Small pulley of the belt drive that turns the spindle of a wafer prealigner. The motor's shaft points down.

- Datum: motor's mounting face; depths downward.
- Shaft: 8 mm, ending 25 mm down, with a flat 0.5 mm deep from 5 mm down to its tip.
- The motor's plate fills the first 5 mm.
- Belt: 3M, 6 mm wide, centred 13.5 mm down, its back 1.2 mm above the tooth tips. It must not drop off; its upper edge is guided elsewhere.
- Spindle pulley: 72 teeth, 72 mm across its flanges, with its axis 50.4 to 53.6 mm away. It turns at a quarter of the motor's speed.
- Peak torque 0.45 N m, 480 rpm.
- 300 a year, for a cleanroom.

With 72 teeth on the spindle, the ratio asks for 18 here, or 16.43 mm over the tips. About six are in mesh. At the pitch radius the peak pull is 0.45 / 0.0086 = 52 N, some 9 N a tooth, which aluminium carries easily. The pulley is turned and reamed from 6061-T6 bar, and its standard 3M grooves are milled.

Under the grooves only 2.9 mm of wall remain round the 8 mm bore. The set screw therefore goes into a hub below the teeth, 22 mm across and 7 mm high. An M3 screw 6 mm long bears on the flat and ends 1.5 mm inside the hub's surface. It points at the shaft's axis, so it holds by friction, at its tip and where it presses the shaft to the far side of the bore. Tightened to 0.4 N m it presses with about 0.4 / (0.2 × 0.003) = 670 N. At a friction of 0.15 that holds 0.15 × 670 × (0.0035 + 0.004) = 0.75 N m, 1.7 times the peak.

The same hub keeps the belt from dropping. It stands 1.6 mm above the belt's back, and its edge slopes over the last 0.4 mm to lead the belt in. At the shortest centre distance it clears the spindle pulley by 3.4 mm.

The part in build123d (millimetres):

```python
"""Motor pulley. z = 0 is the hub's lower end, 24 mm below the motor's mounting face; z points up, to the motor."""

from build123d import *

UP = (0, 0, 1)
LEFT = (-1, 0, 0)
CUT = Mode.SUBTRACT
SMALL_TEETH = 18
SMALL_D = 16.43
PULLEY_GROOVE, PULLEY_TIP_R = (1.28, 0.91, 7), 0.3  # the standard 3M groove, 1.9 wide: depth, radius, flank angle
PULLEY_W = 7
BELT_T = 1.2
SMALL_HUB_D = 22
SMALL_HUB_H = 7
BELT_LEAD = 0.4
MOTOR_SHAFT = 8


def facing(point, way=UP):
    """A work plane that looks along way; on an upright face its y points up."""
    return Plane(origin=point, z_dir=way, x_dir=(1, 0, 0) if abs(way[2]) == 1 else (-way[1], way[0], 0))


def seats(points, way=UP):
    return [facing(point, way).location for point in points]


def stepped(steps, start=0, plane=Plane.XY, mode=Mode.ADD):
    """A turned body from (diameter, z at which it ends) steps."""
    profile, z = [(0, start)], start
    for diameter, end in steps:
        profile += [(diameter / 2, z), (diameter / 2, end)]
        z = end
    with BuildSketch(Plane.XZ) as half:
        Polygon(*profile, (0, z), align=None)
    revolve(plane * half.sketch, Axis(plane.origin, plane.z_dir), mode=mode)


def drill(points, way, diameter, depth):
    """Holes into a face that looks along way."""
    with Locations(*seats(points, way)):
        Cylinder(diameter / 2, depth, align=(Align.CENTER, Align.CENTER, Align.MAX), mode=CUT)


def tooth_form(depth, radius, flank):
    """A belt tooth or its groove: a round end that lies depth along -x, with flanks that open toward +x."""
    with BuildSketch() as form:
        with BuildLine():
            end = CenterArc((radius - depth, 0), radius, 90 + flank, 180 - 2 * flank)
            Polyline(end @ 1, end @ 1 + (end % 1) * radius, end @ 0 - (end % 0) * radius, end @ 0)
        make_face()
    return form.sketch


def toothed_rim(diameter, teeth):
    """Standard 3M grooves: the belt's tooth has 0.04 of room at each flank and 0.11 under its crest."""
    groove = tooth_form(*PULLEY_GROOVE)
    with BuildSketch() as wheel:
        Circle(diameter / 2)
        with PolarLocations(diameter / 2, teeth):
            add(groove, mode=CUT)
        fillet([v for v in wheel.vertices() if Vector(v).length > diameter / 2 - 0.01], PULLEY_TIP_R)
    return wheel.sketch


height = SMALL_HUB_H + PULLEY_W
with BuildPart() as pulley:
    stepped([(SMALL_HUB_D, SMALL_HUB_H - BELT_LEAD)])
    with Locations((0, 0, SMALL_HUB_H)):  # the hub is the lower flange, and falls away to lead the belt in
        Cone(SMALL_HUB_D / 2, SMALL_D / 2 + BELT_T, BELT_LEAD, align=(Align.CENTER, Align.CENTER, Align.MAX))
    extrude(toothed_rim(SMALL_D, SMALL_TEETH), amount=height)
    drill([(0, 0, height)], UP, MOTOR_SHAFT, height)
    drill([(-SMALL_HUB_D / 2, 0, SMALL_HUB_H / 2)], LEFT, 3, SMALL_HUB_D / 2)

result = pulley.part
```
